Design a 5 inch propeller that turns clockwise seen from above. At 30,000 rpm it should lift 17 N and take no more than 0.19 N m.

Datum: its seat on the motor, a flat ring 13 mm across. A 5 mm shaft comes up through it, and a flanged nut, 11.8 mm across, clamps the hub with 1 kN; friction alone drives it. The hub may be up to 7 mm thick. Outside the seat, the motor's top falls away from the datum and is 28.5 mm across.

The craft's body comes within 68.4 mm of the axis at blade height. Learners will hit grass and branches, so blades that bend are better than blades that shatter. We fit 2,000 a year.

Polycarbonate bends a long way before it breaks, and 2,000 identical pieces a year suit a mould. Three blades reach a radius of 63.5 mm, 4.9 mm short of the body, with about 4 inches of pitch at three quarters of the radius. Lift and torque are to be tested.

Each blade lifts 5.7 N at about 45 mm. At a radius of 20 mm, where the section is 15 x 1.7 mm, that bends it to some 30 MPa, and the pull of rotation adds about 12. Polycarbonate yields near 60, so the inner blade stays thick: 2.6 mm at a radius of 9 mm, flaring into the hub.

The trailing edge is about 0.4 mm thick and the tip section 1.1 mm, so that the melt fills them. The hub is 6.5 mm high with 0.5 degrees of draft. Three blind cores between the blades thin its mass against sink marks and leave it solid behind the roots.

CAD program (CadQuery, mm):

```python
"""Clockwise propeller."""

import math
import cadquery as cq

HUB_D, HUB_H, HUB_BORE, BLADES = 13, 6.5, 5.1, 3
BLADE = [(4, 4.9, 3.8, -4.9, 2.4, 5), (6.5, 4.7, 4.4, -4.6, 1.9, 3.6), (9, 5.1, 5.1, -4.7, 1.4, 2.6),
         (13, 6.6, 6, -5.4, 0.9, 2.1), (20, 8.3, 6.6, -5.5, 0.8, 1.7), (28, 8.5, 6.7, -5, 1.1, 1.5), (38, 7.7, 6.3, -4.3, 1.7, 1.3), (48, 6.5, 5.8, -3.8, 2.5, 1.2),
         (56, 5.2, 5.3, -3.4, 3.1, 1.15), (61, 4.1, 5, -3, 3.4, 1.1), (63.4, 2.6, 4.7, -2.3, 3.7, 1.1)]
AEROFOIL = [(0, 0.6), (0.08, 0.85), (0.2, 0.97), (0.35, 1), (0.55, 0.97), (0.8, 0.8), (1, 0.35)]  # along the chord, share of the thickness: a round nose, and a tail of 0.4
CAMBER, HUB_DRAFT = 0.05, 0.5
HUB_CORE_D, HUB_CORE_L = 1.7, 5  # one core between each two blades, so that the hub is solid behind the roots


def camber_line(row, hand, t):
    """The point at t (0 the middle of the leading, 1 of the trailing edge's round) midway through a blade's section."""
    r, lead_y, lead_z, trail_y, trail_z, thick = row
    nose, tail = (thick * AEROFOIL[k][1] / 2 for k in (0, -1))
    chord = lead_y - trail_y - nose - tail
    return cq.Vector(r, hand * (lead_y - nose - chord * t), lead_z + (trail_z - lead_z) * t + 4 * CAMBER * chord * t * (1 - t))


def blade_section(row, hand):
    middle = [camber_line(row, hand, t) for t, _ in AEROFOIL]
    along = [(camber_line(row, hand, t + 0.01) - camber_line(row, hand, t - 0.01)).normalized() for t, _ in AEROFOIL]
    half = [row[5] * share / 2 for _, share in AEROFOIL]
    upper, lower = ([p + cq.Vector(0, way.z, -way.y) * (h * side * hand) for p, way, h in zip(middle, along, half)] for side in (1, -1))
    stations = [t for t, _ in AEROFOIL]
    return cq.Wire.assembleEdges([
        cq.Edge.makeSpline(upper, parameters=stations),
        cq.Edge.makeThreePointArc(upper[-1], middle[-1] + along[-1] * half[-1], lower[-1]),
        cq.Edge.makeSpline(lower[::-1], parameters=[1 - t for t in stations[::-1]]),
        cq.Edge.makeThreePointArc(lower[0], middle[0] - along[0] * half[0], upper[0]),
    ])


hand = -1

lean = HUB_H * math.tan(math.radians(HUB_DRAFT))
blade = cq.Solid.makeLoft([blade_section(row, hand) for row in BLADE])
blades = cq.Workplane("XY").polarArray(0, 0, 360, BLADES).eachpoint(lambda loc: blade.moved(loc))

hub = cq.Workplane(obj=cq.Solid.makeCone(HUB_D / 2, HUB_D / 2 - lean, HUB_H)).rotate((0, 0, 0), (0, 0, 1), 180 / BLADES)
bore = cq.Workplane("XY").circle(HUB_BORE / 2).extrude(HUB_H)

core = cq.Solid.makeCone(HUB_CORE_D / 2, HUB_CORE_D / 2 - lean, HUB_CORE_L)
cores = (
    cq.Workplane("XY")
    .polarArray((HUB_D + HUB_BORE) / 4, 180 / BLADES, 360, BLADES)
    .eachpoint(lambda loc: core.moved(loc))
)

result = hub.union(blades).cut(bore).cut(cores)
```
